We need 400 housings a year for the centre bearing of a vise spindle. Take x along the spindle from the pedestal's centre, and heights from the spindle axis.

The spindle has 25 mm journals and a boss 31.5 mm in diameter from x = 0.5 to 3.5. A 1.5 mm thrust ring lies on each side of it. A collar threaded M33 x 0.75 enters from the negative side to set end play, and must be lockable. A 25 x 1.5 O-ring seals the other side.

The pedestal holds the housing from below. It has a groove 40 mm in diameter and 10 mm wide, drawn out 4.5 mm downward, between 36.4 mm cradles. Under it is a pocket 23.2 mm wide, from x = -5.2 to 5, down to -38, with 4.5 mm corners. A clamp screw pushes towards positive x at -26.5, and a ball plunger acts from the front at -31.

Closing towers come within 13 mm of the centre on both sides, with a 48 mm wide arch. Thrust is 3 kN in cutting, perhaps 20 kN in misuse.

The housing has to drop in from above, stay down and pass thrust to the pedestal. I mill it from tempered 42CrMo4 flat bar, bore and thread it on the lathe, and nickel-plate it against coolant.

A band 39.96 mm in diameter and 9.96 mm wide fits the groove. A tongue of the same thickness reaches 37 mm below the axis. Their far faces are in one plane, so a single clamp screw seats both. A shallow slot in the tongue's front catches the plunger's ball.

The 32.25 mm chamber is bored from the collar side and ends at x = 5, where its floor backs the outer thrust ring. The boss passes through the M33 thread. Beyond the floor a groove 27.4 mm in diameter squeezes the 1.5 mm O-ring cord to 1.2 mm. The far end stops at 11 mm, 2 mm short of the tower. An M3 hole from the rear takes a screw that locks the collar's thread.

The part in build123d (millimetres):

```python
"""Bearing housing."""

from build123d import *

AXIS_Z = 140
PLAY = 0.04
BASE_H = 45
BOSS_W = 3
BOSS_X = 2
BAND_D, BAND_W, BAND_EDGE, HUB_D, HUB_END, BACK_END = 40, 10, 0.4, 36, 7, 11
SKIRT_DROP, SKIRT_L = 4.5, 18.5  # the band is drawn out downward
TONGUE_W, TONGUE_L, TONGUE_R, TONGUE_EDGE, DETENT_W, DETENT_DEPTH = 23, 37, 4.5, 1.2, 3.8, 1.2
COLLAR_D = 35
COLLAR_BORE = 25.2
COLLAR_THREAD = 33
CHAMBER_D, CHAMBER_THREAD_L = 32.25, 7.5
GLAND_D = 27.4
GLAND_W = 2
GLAND_X = 7.5
RING_T = 1.5  # plain thrust rings (rolling ones find no room), greased for life
LOCK_THREAD = 3
LOCK_X = -2.5
CHAMBER_END = BOSS_W / 2 + RING_T + BOSS_X
PED_AXIS = AXIS_Z - BASE_H
PLUNGER_Z = 64


def facing(point, normal):
    return Plane(point, z_dir=normal).location


def band_outline():
    with BuildSketch() as outline, Locations((0, -SKIRT_DROP / 2)):
        SlotCenterToCenter(SKIRT_DROP, BAND_D - PLAY, rotation=90)
    return outline.sketch


def tongue_section():
    with BuildSketch() as section, Locations((PLAY / 2, 0)):
        RectangleRounded(BAND_W - PLAY, TONGUE_W, TONGUE_R)
    return section.sketch


with BuildPart() as housing:
    extrude(Plane.YZ.offset(BAND_W / 2) * band_outline(), BAND_W - PLAY, dir=(-1, 0, 0))
    chamfer(housing.faces().filter_by(Axis.X).edges(), BAND_EDGE)
    split(bisect_by=Plane.XY.offset(-SKIRT_L))
    extrude(Plane.XY.offset(-TONGUE_L) * tongue_section(), TONGUE_L - SKIRT_L)
    chamfer(housing.edges().group_by(Axis.Z)[0], TONGUE_EDGE)
    with Locations((0, -TONGUE_W / 2, PLUNGER_Z - PED_AXIS)):
        Box(BAND_W, 2 * DETENT_DEPTH, DETENT_W, mode=Mode.SUBTRACT)
    for d, end in ((HUB_D, -HUB_END), (COLLAR_D, BACK_END)):
        with BuildSketch(Plane.YZ):
            Circle(d / 2)
        extrude(amount=end)
    with Locations(facing((-HUB_END, 0, 0), (-1, 0, 0))):
        CounterBoreHole(COLLAR_BORE / 2, CHAMBER_D / 2, HUB_END + CHAMBER_END)
        Hole(COLLAR_THREAD / 2, CHAMBER_THREAD_L)
    with Locations(Plane.YZ.offset(GLAND_X)):
        Cylinder(GLAND_D / 2, GLAND_W, mode=Mode.SUBTRACT)
    with Locations(facing((LOCK_X, BAND_D / 2, 0), (0, 1, 0))):
        Hole(LOCK_THREAD / 2, BAND_D / 2)

result = housing.part
```
